At each end of a sheet shear's main shaft a spherical plain bearing must be held in a 20 mm welded housing plate, under up to 4.2 kN of radial load while the shaft rocks slowly through 110°. The bearing is 55 mm in outside diameter, with an outer ring 20 wide and an inner ring 25 wide on a 47 mm ball; measured inward from the plate's outer face, its centre lies at 10, and the 40 mm shaft begins at 22.5. The plate has a 70.4 mm hole, an 8 mm brace will stand on top of the holder inside the plate, the bearing goes in from outside, and the shaft should float 0.5 mm each way between the two holders; 600 are needed a year.

A ring welded into the plate has the depth for the bearing's seat and a shoulder behind it, which 20 mm of plate has not. I turn it from thick S355 tube, 70 mm outside, so it enters the hole with 0.2 mm a side. It is 50 mm long: 20 in the plate and 30 inside it, where the brace stands.

The through bore is 48 mm. It clears the shaft by 4 mm all round and lets the 47 mm ball stand past the shoulder. From outside, a 55 H7 seat runs 20.5 mm deep, the ring's width plus the 0.5 mm float. The shoulder left is 3.5 mm high, so the two holders locate the shaft between them.

Welding would pull a finished seat out of round, so the seat is bored afterwards. Its pressure is only 4,200 / (55 x 20) = 3.8 N/mm2, and the wall round it is 7.5 mm. Both ends are chamfered 1 mm.

CAD program (FreeCAD, mm):

```python
"""Bearing boss. z runs outward from the inner end; the plate's outer face is at z = 50. The bearing's outer ring slides in its seat; the shoulders of the two bosses locate the shaft between them."""

import FreeCAD as App
import Part
from FreeCAD import Vector

EDGE = 1
BOSS_D, BOSS_L = 70, 50
END_FLOAT = 0.5  # of the shaft, each way
BEARING_D = 55
BEARING_RING_W = 20
BOSS_BORE, BEARING_SEAT = 48, BEARING_RING_W + END_FLOAT

boss = Part.makeCylinder(BOSS_D / 2, BOSS_L)
boss = boss.cut(Part.makeCylinder(BOSS_BORE / 2, BOSS_L))
boss = boss.cut(Part.makeCylinder(BEARING_D / 2, BEARING_SEAT, Vector(0, 0, BOSS_L - BEARING_SEAT)))  # 55 H7
rings = [e for e in boss.Edges if min(abs(e.CenterOfMass.z), abs(e.CenterOfMass.z - BOSS_L)) < 0.001]
boss = boss.makeChamfer(EDGE, rings)

result = boss
Part.show(result)
```
